- Holds the two bearings of a robot's shoulder shaft.
- Datum: outer face of the frame's cheek, on the shaft's axis; z outward.
- Cheek: 6 mm aluminium with a 55.2 hole and four 5.5 holes on a 68 circle, at 45 degrees. Screws come from inside.
- Bearings: two sealed 30 × 55 × 13. A 31 mm spacer lies between their inner rings.
- The chest's side panel lies at z 64. It is held here by two M4 screws, 68 apart, fore and aft.
- Load: 54 N m of bending from the arm at its drive's peak. Inside the cheek, at z -28, the belt that swings the arm pulls on the shaft with about 1.4 kN at its own peak.
- Slow swinging, some rain at the outer end.
- 40 a year.

Everything here is round about one axis, so I turn it from 6061-T6 bar and then drill and tap the ends.

Two seats of 54.98 mm, a light press, face outward from a 31 mm land bored to 49 mm. The land's 3 mm shoulders set the bearings apart by exactly the spacer's length. Their middles are 44 mm apart, so 54 N m puts 1.2 kN on each. The belt pulls 31.5 mm inboard of the inner bearing's middle, and adds 2.5 kN there and 1.0 kN on the outer one. If both peaks fall together and the same way, that makes 3.7 and 2.2 kN, against the 8.3 kN that a bearing of this size bears at rest.

The inner seat is only 10 mm deep. The bearing therefore stands out by 3 mm and enters the cheek's 55.2 mm hole, which centres the housing without a turned spigot. The outer bearing sits 10 mm inside its end.

The body runs the full 64 mm to the side panel and steadies it. An outside diameter of 78 mm leaves 4 mm between the M5 threads and the bearing seat, and 2.5 mm outside them.

The model, in build123d:

```python
"""Pitch housing."""

import math
from collections import namedtuple
from build123d import *

Z = Vector(0, 0, 1)
ON = (Align.CENTER, Align.CENTER, Align.MIN)
PITCH = {3: 0.5, 4: 0.7, 5: 0.8, 6: 1, 8: 1.25, 10: 1.5}
EDGE = 0.5  # lead-in chamfer of turned pieces
Bore = namedtuple("Bore", "at along d depth kind")  # kind: plain, ream, sink, tap, tap through
Turned = namedtuple("Turned", "outside inside grooves", defaults=((), ()))  # steps (diameter, up to z); grooves (diameter, from z, width)
BEARINGS = {"6006": (30, 55, 13), "6808": (40, 52, 7), "6805": (25, 37, 7), "6803": (17, 26, 5), "6002": (15, 32, 9), "6800": (10, 19, 5)}
SEATS = {code: outside - 0.02 for code, (_, outside, _) in BEARINGS.items()}  # N7, a light press
PITCH_HOUSING, PITCH_PCD = Turned([(78, 64)], [(SEATS["6006"], 10), (49, 41), (SEATS["6006"], 64)]), 68


def sin(a):
    return math.sin(math.radians(a))


def cos(a):
    return math.cos(math.radians(a))


def frame(at, along, x=None):
    """A place whose z axis points along."""
    return Plane(Vector(at), x_dir=x, z_dir=Vector(along)).location


def grid(a, b):
    return [(i * a / 2, j * b / 2) for i in ((-1, 1) if a else (0,)) for j in ((-1, 1) if b else (0,))]


def circle_of(pcd, count, first=45):
    return [(pcd / 2 * cos(first + k * 360 / count), pcd / 2 * sin(first + k * 360 / count)) for k in range(count)]


def stepped(steps, side):
    """The (r, z) outline of a turned outside (side 1) or bore (side -1), with its edges broken."""
    points = [(steps[0][0] / 2 - side * EDGE, 0), (steps[0][0] / 2, EDGE)]
    for (a, z), (b, _) in zip(steps, steps[1:]):
        a, b = a / 2, b / 2
        if abs(b - a) < EDGE:
            points += [(a, z), (b, z + EDGE)]
        else:
            points += [(a, z), (b - side * EDGE, z), (b, z + EDGE)] if side * (b - a) > 0 else [(a, z - EDGE), (a - side * EDGE, z), (b, z)]
    r, z = steps[-1][0] / 2, steps[-1][1]
    return points + [(r, z - EDGE), (r - side * EDGE, z)]


def length_of(shape):
    return shape.outside[-1][1]


def section_of(shape):
    """Half the section of a turned piece, ready to revolve."""
    inside = stepped(shape.inside, -1) if shape.inside else [(0, 0), (0, length_of(shape))]
    with BuildSketch(Plane.XZ) as section:
        Polygon(*stepped(shape.outside, 1), *inside[::-1], align=None)
        for d, z, width in shape.grooves:
            with Locations((d / 2, z)):
                Rectangle(3, width, align=Align.MIN, mode=Mode.SUBTRACT)
    return section.sketch


def bores(points, along, d, depth, kind):
    return [Bore(Vector(p), Vector(along), d, depth, kind) for p in points]


def drill(holes):
    """Cuts listed holes; a blind thread is drilled three pitches deeper at its core size."""
    for hole in holes:
        with Locations(frame(hole.at, hole.along)):
            Cylinder(hole.d / 2, hole.depth, align=ON, mode=Mode.SUBTRACT)
            if hole.kind == "tap":
                Cylinder((hole.d - PITCH[hole.d]) / 2, hole.depth + 3 * PITCH[hole.d], align=ON, mode=Mode.SUBTRACT)
            if hole.kind == "sink":
                head = sink_of(hole) / 2
                Cone(head, 0, head, align=ON, mode=Mode.SUBTRACT)


def sink_of(hole):
    """Countersink for an ISO 10642 head."""
    return round(2.24 * math.floor(hole.d) + 0.04, 1)


PITCH_HOUSING_HOLES = (bores([(x, y, 0) for x, y in circle_of(PITCH_PCD, 4)], Z, 5, 12, "tap")
                       + bores([(x, y, length_of(PITCH_HOUSING)) for x, y in grid(0, PITCH_PCD)], -Z, 4, 9, "tap"))
shape = PITCH_HOUSING
holes = PITCH_HOUSING_HOLES

with BuildPart() as piece:
    revolve(section_of(shape), Axis.Z)
    drill(holes)

result = piece.part
```
